Three flat spokes carry a ring-shaped push handle round the mast of a disinfection tower. This piece ties them to the mast. Heights are from a datum 922 mm above the floor.

- Mast: aluminium tube, 69.85 mm outside, with five M4 threads in one row at 210 degrees, at heights of 10, 25, 40, 55 and 70 mm.
- Spokes: steel, 4.76 mm thick, at 30, 150 and 270 degrees, with roots from 9 to 71 mm high.
- A steel cable conduit, 11.1 mm outside, enters at 90 degrees, 40 mm high, and opens into the mast.
- Load: 250 N in any direction on the handle, 235 mm from the axis, so up to 59 N m of twist or tilt.
- Turning reflectors sweep to within 75 mm of the axis.
- Strong UV-C light and daily disinfectant.
- One per tower, 300 a year.

The spokes and conduit are steel and best welded, so the collar is mild steel too, turned from thick tube. Bare, it would rust under daily disinfectant, so the handle is painted after welding. Welding pulls a thin ring out of round, and this one must still slide down a long mast. The bore is therefore 70.5 mm, 0.65 mm over the tube.

That play must not be felt at the handle. All five screws sit in a single row, so tightening them draws the collar hard against one side of the mast. Under 59 N m of twist each screw sees at most 58,750 / 34.9 / 5 = 337 N in shear, which an M4 bears well.

The outside is 76.2 mm, leaving a 2.85 mm wall to weld on and 37 mm to the reflectors. At 80 mm tall it covers the spoke roots with 9 mm to spare at each end, and spreads the tilting load along the mast. An 11.4 mm hole takes the conduit.

Left open, the play would be a gap of up to 0.65 mm at the collar's top, and disinfectant that runs down the mast could pass through it to the conduit's opening and the cables inside. Once the screws are tight, the top edge is therefore sealed to the mast all round with a bead of silicone, of the neutral-curing kind that doesn't attack metal. The bore's 0.5 mm chamfer gives the bead a seat even where collar and mast touch. The lower edge stays open to drain. To take the handle off, the bead must first be cut, and a new one laid afterwards.

The model, in CadQuery:

```python
"""Handle collar."""

import cadquery as cq

EDGE = 0.5  # lead-in chamfer of turned pieces
CLEAR = {3: 3.4, 4: 4.5, 5: 5.5, 6: 6.6, 8: 9}
LAMPS = 6
STEP = 360 / LAMPS
SEAM = STEP / 2  # the first seam between two reflectors
REAR = 90
COLLAR_D, COLLAR_BORE, COLLAR_H, Z_COLLAR = 76.2, 70.5, 80, 922  # the bore still slides down the mast after welding
CONDUIT_HOLE = 11.4
Z_CONDUIT = 962

COLLAR_CROSS_Z = range(10, COLLAR_H, 15)
COLLAR_ROW = SEAM + 180


def drilled(heights, d, angle):
    """Drills from the axis outward, through one wall."""
    return (
        cq.Workplane("YZ")
        .pushPoints([(0, z) for z in heights])
        .circle(d / 2)
        .extrude(COLLAR_D)
        .rotate((0, 0, 0), (0, 0, 1), angle)
    )


collar = (
    cq.Workplane("XY")
    .circle(COLLAR_D / 2)
    .circle(COLLAR_BORE / 2)
    .extrude(COLLAR_H)
    .faces("<Z or >Z")
    .edges()
    .chamfer(EDGE)  # the bore's upper chamfer seats a bead of silicone, laid once the screws are tight
    .cut(drilled(COLLAR_CROSS_Z, CLEAR[4], COLLAR_ROW))  # one row, which draws the collar against the mast
    .cut(drilled([Z_CONDUIT - Z_COLLAR], CONDUIT_HOLE, REAR))
)

result = collar
```
